In a label printer, two springs press a hinged print head on its roller. This beam backs the springs and joins the printer's rear plate to its front cheek.

Datum O: on the rear plate, midway between two M5 screws at z = ±8.5; x toward the head, z up, y outward.
- The cheek is at y = 200, with the same screws. This distance sets end floats of 0.2 mm. Plate and cheek have 4 mm pin holes at x = ±5.5.
- Springs: 9.5 mm outside, 32 N each, at z = -2, y = 55 and 136. Each reaches from x = 22 in the head's carrier back to x = -2. Their force must be adjustable.
- Lifted by 9 degrees, the carrier must stop at x = 10.
- Three head screws at z = 7, y = 40, 110 and 180 must stay reachable with a key.
- Room: a cam behind x = -11.5, a rod below z = -23, an arm above z = 18.
- 100 a year.

The stop at x = 10 and the cam at x = -11.5 leave room for a 20 mm bar. I saw it from 20 x 30 mm flat aluminium. Its ends are milled, because the 200 mm length sets the cheek and the end floats; a saw cut wouldn't hold that.

Bending is no concern: 64 N in the middle gives at most 64 x 200³/(48 x 69,000 x 20,000) = 0.008 mm, so the print line stays even.

Each spring sits in an M12 thread that runs right through. A screw plug from behind sets its force, and the spring can be put in or taken out that way with the head in place. Three 7 mm holes let a key pass to the head's screws.

Each end has two M5 threads, a seat for a 4 mm dowel and a seat for a diamond pin. The dowel places the beam. The diamond pin only keeps it from turning, and takes up the error in the distance between drilled holes. Its seat is 5 mm, wider than the hole in the plate, so the pin's shoulder is trapped.

CAD program (CadQuery, mm):

```python
"""Bridge. Its origin is O, but here y is up and z outward, where the brief has z up and y outward."""

import cadquery as cq

PITCH = {2.5: 0.45, 3: 0.5, 4: 0.7, 5: 0.8, 6: 1, 8: 1.25, 10: 1.5, 12: 1.75}  # ISO 261, coarse
PRESS = 0.02  # taken off a seat that grips its pin, as drawn; ream it to N7, which is 0.004 to 0.016 under at 4 and 5 mm
DIAMOND_SHANK = 5  # its shoulder lies under the piece that it locates, so that it can't work out
DOWEL_D = 4
PRINTER_DEPTH = 200
PIN_SINK = 10  # how far each pin is pressed into the bridge
PRINT_HEAD_SCREWS = [(44, w) for w in (40, 110, 180)]
BRIDGE_T, BRIDGE_FROM, BRIDGE_H, HEAD_SPRINGS = 20, 22, 30, [(35, 55), (35, 136)]  # the springs' moment about the inner end of the head's hinge is that of an even print line
SPRING_PLUG = 12
ACCESS_D = 7
BRIDGE_Y = BRIDGE_FROM + BRIDGE_H / 2
BRIDGE_SCREWS, BRIDGE_DOWELS = [(0, side * 8.5) for side in (-1, 1)], [(side * 5.5, 0) for side in (-1, 1)]


def sink(body, places, steps):
    """A stepped hole at each place, in both ends of the bridge: (diameter, depth) from the mouth down."""
    tool = (
        cq.Workplane("XZ")
        .polyline([(0, 0), *[(d / 2, depth) for d, depth in steps]])
        .close()
        .revolve(360, (0, 0, 0), (0, 1, 0))
    )
    for x, y in places:
        hole = tool.translate((x, y, 0))
        body = body.cut(hole).cut(hole.mirror("XY", (0, 0, PRINTER_DEPTH / 2)))
    return body


def drill(body, places, d, depth):
    return sink(body, places, [(d, 0), (d, depth), (0, depth + 0.3 * d)])


def tap(body, places, m, depth):
    """A blind thread, with its core hole three pitches deeper."""
    core, deep = round((m - PITCH[m]) * 20) / 20, depth + 3 * PITCH[m]
    return sink(body, places, [(m, 0), (m, depth), (core, depth), (core, deep), (0, deep + 0.3 * core)])


bridge = (
    cq.Workplane("XY")
    .box(BRIDGE_T, BRIDGE_H, PRINTER_DEPTH, centered=(True, True, False))
    .copyWorkplane(cq.Workplane("YZ"))
    .pushPoints([(y - BRIDGE_Y, z) for y, z in HEAD_SPRINGS])
    .circle(SPRING_PLUG / 2)
    .cutThruAll()
    .copyWorkplane(cq.Workplane("YZ"))
    .pushPoints([(y - BRIDGE_Y, z) for y, z in PRINT_HEAD_SCREWS])
    .circle(ACCESS_D / 2)
    .cutThruAll()
)

# The threads and pin seats in both ends
diamond, dowel = BRIDGE_DOWELS
bridge = tap(bridge, BRIDGE_SCREWS, 5, 11.5)
bridge = drill(bridge, [dowel], DOWEL_D - PRESS, PIN_SINK + 2)
bridge = drill(bridge, [diamond], DIAMOND_SHANK - PRESS, PIN_SINK + 0.5)

result = bridge
```
